An axle pod of a toy car has an opening in front of its left wheel motor, and the upper half of a two-piece cover must fill it above the seam and look like machinery; 200,000 are needed a year. Measured from the pod's centre plane and the axle, the opening runs from 19.5 to 66.2 mm out, its upper edge climbs from 8.4 mm at 27 mm out to 14.5 mm at 48 mm, and the motor's flat lies on the axle line, so the cover must stay in front of that. The pod offers two 2.8 mm holes from below, 40 and 60 mm out and 3.4 mm in front of the axle, at 11.6 and 12.5 mm height, and the lower half brings up one 2.6 x 8 mm screw at 56 mm out and 11 mm in front; the cover carries no load but a child's fingers.

Only looks and grip matter here, so it is a thin ABS shell that can be sprayed silver apart from the pod, without masking the pod.

- The wall is 1.2 mm, and the shell is closed at the back, just in front of the motor's flat.
- Ten fins 1.2 mm thick stand at 3.8 mm pitch, and one more stands at the outer end. They run up and down, in the direction of draw, so the mould needs no slide.
- Their tops follow the opening's edge 0.4 mm below it. Their front corners are rounded to 2.5 mm, because fingers rub there.
- Two pegs, 2.5 mm across and 2.8 mm long, enter the pod's holes. The pod then holds the cover when its shells close, with no screw of its own.
- A boss with a 2.15 mm pilot takes the screw from the lower half.

The part in FreeCAD (millimetres):

```python
"""Left fin cover top."""

import math

import FreeCAD as App
import Part
from FreeCAD import Vector

DRAFT, LEAST_DRAFT = 1, 0.6
PLAY = 0.2
SCREW_L = 8
PILOT, BOSS_D, SEAT = 2.15, 5.4, 1.6
WINDOW_X = (19.5, 66.2)  # the opening for a finned cover
WINDOW_EDGE = [(27, 8.4), (28, 10.6), (38, 13.4), (48, 14.5), (66, 14.3)]
FIN_COVER = ((18, -22, 14, 8.6, 9.2, 2.4), (28, -20.3, 12.3, 9, 9.8, 2.4), (38, -19, 11, 11, 10.2, 2.4), (54, -17.5, 9.5, 12, 10.2, 2.4), (67, -17, 9, 12, 10, 2.4))
FIN_COVER_WALL, FIN_COVER_BACK, FIN_COVER_SCREW = 1.2, -0.2, (56, -11)
FINS, FIN_FIRST, FIN_PITCH, FIN_T, FIN_INSET = 10, 28.9, 3.8, 1.2, 2.4
FIN_PEGS, FIN_PEG_D, FIN_PEG_L = [(40, -3.4), (60, -3.4)], 2.6, 2.8


def tan(angle):
    return math.tan(math.radians(angle))


def post(x, y, root, tip, d, draft=DRAFT):
    """A boss, peg or cored hole along z: d across at its tip, wider toward its root."""
    high = abs(tip - root)
    return Part.makeCone(d / 2 + high * tan(draft), d / 2, high, Vector(x, y, root), Vector(0, 0, tip - root))


def bore(x, y, mouth, end, d):
    """A cored hole or a journal along z: d across at its mouth or root, with the least draft."""
    return post(x, y, mouth, end, d - 2 * abs(end - mouth) * tan(LEAST_DRAFT), LEAST_DRAFT)


def pad(x0, x1, y0, y1, root, tip, draft=DRAFT):
    """A rib, block or pocket along z: x0 to x1 by y0 to y1 at its tip, wider toward its root."""
    grow = abs(tip - root) * tan(draft)
    return Part.makeLoft([rectangle(x0 - more, x1 + more, y0 - more, y1 + more, z) for z, more in ((root, grow), (tip, 0))], True, True)


def rectangle(x0, x1, y0, y1, z):
    return Part.makePolygon([Vector(x0, y0, z), Vector(x1, y0, z), Vector(x1, y1, z), Vector(x0, y1, z), Vector(x0, y0, z)])


def spline(points, start, end):
    """A cubic spline through points at parameters 0, 1, 2 and so on, with start and end as its end derivatives."""
    rates, shares = [start], [0]
    for a, b in zip(points, points[2:]):
        shares.append(1 / (4 - shares[-1]))
        rates.append(((b - a) * 3 - rates[-1]) * shares[-1])
    slopes = [end]
    for rate, share in zip(rates[:0:-1], shares[:0:-1]):
        slopes = [rate - slopes[0] * share, *slopes]
    inner = [a * 2 - b + (p * 2 + q) * (1 / 3) for a, b, p, q in zip(points[1:], points[2:], slopes, slopes[1:])]
    poles = [points[0], points[0] + start * (1 / 3), *inner, points[-1] - end * (1 / 3), points[-1]]
    curve = Part.BSplineCurve()
    curve.buildFromPolesMultsKnots(poles, [4] + [1] * (len(points) - 2) + [4], [float(k) for k in range(len(points))], False, 3)
    return curve.toShape()


def section(x, y0, y1, base, top, n, slope):
    """Half an outline across x, from base to top. n: 2 an ellipse, 3 full, 6 nearly square. It leans in by slope, the draft."""
    y, half, high = (y0 + y1) / 2, (y1 - y0) / 2, top - base
    lean = min(slope * abs(high), 0.6 * half)
    turns = [k * math.pi / 400 for k in range(401)]
    rise = [abs(math.sin(t)) ** (2 / n) if 0 < k < 400 else 0 for k, t in enumerate(turns)]
    fine = [(x, y + (half - lean * r) * math.copysign(abs(math.cos(t)) ** (2 / n), math.cos(t)), base + high * r) for t, r in zip(turns, rise)]
    run = [0]
    for a, b in zip(fine, fine[1:]):
        run.append(run[-1] + math.dist(a, b))
    points = [Vector(*fine[0])]
    for k in range(1, 12):
        s = run[-1] * k / 12
        i = sum(r <= s for r in run) - 1
        a, b = Vector(*fine[i]), Vector(*fine[i + 1])
        points.append(a + (b - a) * ((s - run[i]) / (run[i + 1] - run[i])))
    points.append(Vector(*fine[-1]))
    start, end = (Vector(0, -lean, way * high).normalize() * (run[-1] / 12) for way in (1, -1))
    return Part.Wire([spline(points, start, end)])


def even(rows, count=17):
    """Rows at even steps, on curves that pass through the given ones and never overshoot them."""
    steps = [b[0] - a[0] for a, b in zip(rows, rows[1:])]
    rates = [[(v - u) / h for u, v in zip(a, b)] for a, b, h in zip(rows, rows[1:], steps)]
    slopes = [rates[0], *([2 * p * q / (p + q) if p * q > 0 else 0 for p, q in zip(a, b)] for a, b in zip(rates, rates[1:])), rates[-1]]
    out = []
    for i in range(count):
        s, k = i * sum(steps) / (count - 1), 0
        while k < len(steps) - 1 and s > steps[k]:
            s, k = s - steps[k], k + 1
        t, h = s / steps[k], steps[k]
        out.append([(1 + 2 * t) * (1 - t) ** 2 * a + t * (1 - t) ** 2 * h * p + t * t * (3 - 2 * t) * b + t * t * (t - 1) * h * q for a, b, p, q in zip(rows[k], rows[k + 1], slopes[k], slopes[k + 1])])
    return out


def skin(rows, wall=0.0, draft=1.5):
    """The half above the seam of a smooth body through rows (place, from, to, height, depth, n).
    With wall, the surface so far inside it, which reaches a little past the seam."""
    rows, wires = even(rows), []
    for k, row in enumerate(rows):
        a, b = rows[max(k - 1, 0)], rows[min(k + 1, len(rows) - 1)]
        steep = [math.hypot(1, (b[i] - a[i]) / (b[0] - a[0])) for i in range(4)]
        wires.append(section(row[0], row[1] + wall * steep[1], row[2] - wall * steep[2], -0.3 * bool(wall), row[3] - wall * steep[3], row[5], tan(draft) * max(steep[1:3])))
    face = Part.makeLoft(wires, False, False, False, 8).Faces[0]
    first, *seams, last = sorted(face.Edges, key=lambda e: e.CenterOfMass.x)
    chords = [Part.makeLine(end.Vertexes[0].Point, end.Vertexes[-1].Point) for end in (first, last)]
    body = Part.makeCompound([
        face,
        Part.Face(Part.Wire([first, chords[0]])),
        Part.Face(Part.Wire([last, chords[1]])),
        Part.Face(Part.Wire([seams[0], chords[0], seams[1], chords[1]])),
    ])
    body.sewShape()
    return Part.makeSolid(body.Shells[0])


def window(less=0.0, back=0.0):
    """The opening for a finned cover, seen from the front."""
    x0, x1 = WINDOW_X[0] + less, WINDOW_X[1] - less
    edge = [Vector(x + less * (k < 2), back, z - less) for k, (x, z) in enumerate(WINDOW_EDGE)]
    edge[-1].x -= less
    corner = Vector(x0, back, 0)
    top = Part.BSplineCurve()
    top.interpolate(Points=edge[1:])
    shoulder = Part.BSplineCurve()
    shoulder.interpolate(Points=[corner, edge[0]], InitialTangent=Vector(0.05, 0, 1), FinalTangent=Vector(1, 0, 0.45))
    opening = Part.Wire([
        Part.makeLine(edge[0], edge[1]),
        top.toShape(),
        *Part.makePolygon([edge[-1], Vector(x1, back, -1), Vector(x0, back, -1), corner]).Edges,
        shoulder.toShape(),
    ])
    return Part.Face(opening).extrude(Vector(0, -45, 0))


def between(rows, x, column):
    """A column of the rows at x, by straight lines."""
    k = min(max(sum(r[0] <= x for r in rows), 1), len(rows) - 1)
    a, b = rows[k - 1], rows[k]
    return a[column] + (b[column] - a[column]) * (x - a[0]) / (b[0] - a[0])


def fin_cover_top(x):
    return between(FIN_COVER, x, 3) + 0.4


def fin_cover_room(wall):
    return skin(FIN_COVER, wall).common(window(PLAY + wall, 1)).common(pad(0, 80, -40, FIN_COVER_BACK - wall - 0.25, -1, 15))


def fin_cover():
    """The upper half of the finned cover on a pod's +x arm."""
    x, y = FIN_COVER_SCREW
    cover = skin(FIN_COVER).common(window(PLAY, 1)).common(pad(0, 80, -40, FIN_COVER_BACK - 0.25, -1, 15))
    added = []
    for at in [FIN_FIRST + k * FIN_PITCH for k in range(FINS)] + [WINDOW_X[1] - PLAY - FIN_T / 2 - 0.2]:  # the upper half has one more, at its end
        tip = between(WINDOW_EDGE, at - FIN_T / 2, 1) - 0.4
        fin = pad(at - FIN_T / 2, at + FIN_T / 2, between(FIN_COVER, at, 1) + FIN_INSET, -7, 4, tip)
        front = min((e for e in fin.Edges if e.CenterOfMass.z > tip - 0.01), key=lambda e: e.CenterOfMass.y)
        added.append(fin.makeFillet(2.5, [front]))
    for px, py in FIN_PEGS:
        top = fin_cover_top(px)
        added += [post(px, py, top - 1.5, top, FIN_PEG_D + 1.6), post(px, py, top, top + FIN_PEG_L, FIN_PEG_D - 0.1)]
    cover = cover.multiFuse(added).removeSplitter()
    boss = post(x, y, 15, 0, BOSS_D)
    cover = cover.cut(fin_cover_room(FIN_COVER_WALL).cut(boss))
    return cover.cut(bore(x, y, 0, SCREW_L - SEAT + 0.7, PILOT))


result = fin_cover().mirror(Vector(0, 0, 0), Vector(1, 0, 0))
Part.show(result)
```
